Four cable plugs at the back of a robot's base need a roof against oil, scale and dropped scrap. They stand on an upright connector plate; take the centre of its outer face as datum. The sockets' frames reach 83 mm up and 4 mm out, the plugs 72 mm up and 80 mm out, all within 166 mm of the middle. To unplug, a hand pulls a plug out 30 mm, lowers it 20 mm and draws it away. Three M6 screws of the plate, 109 mm up and at -150, 0 and 150 mm across, can hold the roof as well. The box behind the plate is 380 mm wide. Someone may lean on the outer edge with 200 N. We build 120 robots a year.

One bent sheet is enough, and 120 a year don't pay for a press tool, so it is laser-cut from 3 mm S355MC, bent and painted.

An upright leaf goes under the three screw heads. From it the roof runs out about 175 mm, roughly 17 mm above the plugs, and falls 3 mm on the way so that oil runs outward. It ends in a short lip that stops 69 mm up. A plug lowered by 20 mm has its top at 52 mm and passes under it.

The width is 404 mm, 12 mm past the box on either side. Leaning on the edge with 200 N gives 34 Nm at the bend; over 404 x 3² / 6 = 606 mm³ that would be 56 MPa, well within soft sheet, if the leaf were held along its whole width. It isn't: three screw heads hold it, 11 mm above the bend, and each grips only some 32 mm of leaf. That leaves 96 x 3² / 6 = 144 mm³ and 236 MPa. Soft DC01 may yield at 140, and its leaf could bend at the screws. S355MC holds to 355 MPa, 1.5 times the stress, and takes the bends' inner radius of 4.5 mm. The plate's screws keep their length.

Hands work around these edges, so the outline is broken 0.3 mm on both sides.

The part in FreeCAD (millimetres):

```python
"""Hood."""

import FreeCAD as App
import Part
from FreeCAD import Vector

X, Y = Vector(1, 0, 0), Vector(0, 1, 0)

EDGE_BREAK = 0.3  # on cut edges that a hand meets
CLEAR = {3: 3.4, 4: 4.5, 5: 5.5, 6: 6.6, 8: 9, 10: 11, 12: 13.5, 16: 17.5, 20: 22}
PLATE_BOLTS = [(y, z) for z in (109, -109) for y in (-150, 0, 150)]
HOOD_THICKNESS, HOOD_HALF = 3, 202  # of S355MC: the leaf bears 236 MPa at its three screws
HOOD_CORNERS = [(1.5, 121), (1.5, 92), (170, 89), (174, 69)]


def fold(thickness, corners, start, end):
    """Bent sheet between two x; the inner radius is one and a half thicknesses."""
    half, line = thickness / 2, [Vector(start, y, z) for y, z in corners]
    ways = [(b - a).normalize() for a, b in zip(line, line[1:])]
    sides, bends = [], []
    for side in (1, -1):
        points = []
        for p, a, b in zip(line, ways[:1] + ways, ways + ways[-1:]):
            q = p + X.cross(a + b) * (side * half / (1 + a.dot(b)))
            turn = a.cross(b).x
            points.append(q)
            if abs(turn) > 1e-9:
                bends.append((q, thickness * (1.5 if turn * side > 0 else 2.5)))
        sides += points[::side]
    sheet = Part.Face(Part.makePolygon(sides + sides[:1])).extrude(X * (end - start))
    for corner, radius in bends:
        middle = corner + X * ((end - start) / 2)
        edge = min(sheet.Edges, key=lambda e: e.CenterOfMass.distanceToPoint(middle))
        sheet = sheet.makeFillet(radius, [edge])
    return sheet


def bent_hood():
    hood = fold(HOOD_THICKNESS, HOOD_CORNERS, -HOOD_HALF, HOOD_HALF)
    drills = [
        Part.makeCylinder(CLEAR[6] / 2, HOOD_THICKNESS + 2, Vector(x, -1, z), Y)
        for x, z in PLATE_BOLTS[:3]
    ]
    return hood.cut(drills)


bent = bent_hood().Solids[0]

# the outer borders of both sides of the sheet, without the short edges across its thickness
top, bottom = HOOD_CORNERS[0][1], HOOD_CORNERS[-1][1]
borders = [
    e for e in bent.Edges
    if e.Length > HOOD_THICKNESS + 0.1
    and (
        abs(e.CenterOfMass.x) > HOOD_HALF - 0.01
        or e.CenterOfMass.z > top - 0.01
        or e.CenterOfMass.z < bottom + 1
    )
]

result = bent.makeChamfer(EDGE_BREAK, borders)
Part.show(result)
```
